Three upright shafts lift a flat deck, 400 x 500 x 8 mm, and this part joins them to it. Take the middle shaft's axis as datum. That shaft is 25 mm across; two of 20 mm stand at x ±100. All three end level and are tapped M8. The deck lies flat on top and comes with four M4 screws from above at (±35, ±35), their tips reaching 8.5 mm below its underside. It carries up to 5 kg, which may sit at its front edge, 250 mm from the datum. The shafts must stay parallel, or their ball bushings will bind. Clean, dry lab; 60 machines a year.

The job is to locate three shafts and give the deck a flat rest. A 240 x 100 x 12 mm plate of 6061, milled from both sides and anodised, does both.

- From below, each shaft enters a seat 2 mm deep and 0.2 mm wider than itself. The seats fix the spacing, and the flat floors square the shafts up.
- M8 countersunk screws hold them from above. The 18.5 mm countersinks let the heads lie just below the surface, so the deck touches the plate only. About 5 mm of full-width metal remains between countersink and seat.
- Four M4 threads run right through for the deck's screws.

With 50 N at the front edge the deck tips about the plate's edge, 50 mm out: 50 x 200 = 10 N m. Shared by lever, each rear M4 screw takes under 60 N, so a wider plate is not needed.

The model, in FreeCAD:

```python
"""Table plate."""

import FreeCAD as App
import Part
from FreeCAD import Vector

CLEAR = {3: 3.4, 4: 4.5, 5: 5.5, 6: 6.6, 8: 9.0}  # ISO 273
COUNTERSINK = 18.5
DECK_SCREWS = [(x, y) for x in (-35, 35) for y in (-35, 35)]
TABLE_W, TABLE_L, TABLE_T = 240, 100, 12
POST_D, RAM_D, POST_PITCH = 20, 25, 100
POSTS = [(-POST_PITCH, POST_D), (0, RAM_D), (POST_PITCH, POST_D)]
SEAT = 2
SEAT_PLAY = 0.2
SEAT_EDGE = 0.3
UP = Vector(0, 0, 1)
DOWN = Vector(0, 0, -1)


def bore(shape, mouth, way, d, depth, lead_in=0):
    """Cut a hole that starts at its mouth and runs that way."""
    shape = shape.cut(Part.makeCylinder(d / 2, depth, mouth, way))
    if lead_in:
        shape = shape.cut(Part.makeCone(d / 2 + lead_in, d / 2, lead_in, mouth, way))
    return shape


part = Part.makeBox(TABLE_W, TABLE_L, TABLE_T, Vector(-TABLE_W / 2, -TABLE_L / 2, 0))
for x, d in POSTS:
    part = bore(part, Vector(x, 0, TABLE_T), DOWN, CLEAR[8], TABLE_T, (COUNTERSINK - CLEAR[8]) / 2)
    part = bore(part, Vector(x, 0, 0), UP, d + SEAT_PLAY, SEAT, SEAT_EDGE)
for x, y in DECK_SCREWS:
    part = bore(part, Vector(x, y, TABLE_T), DOWN, 4, TABLE_T)

result = part.removeSplitter()
Part.show(result)
```
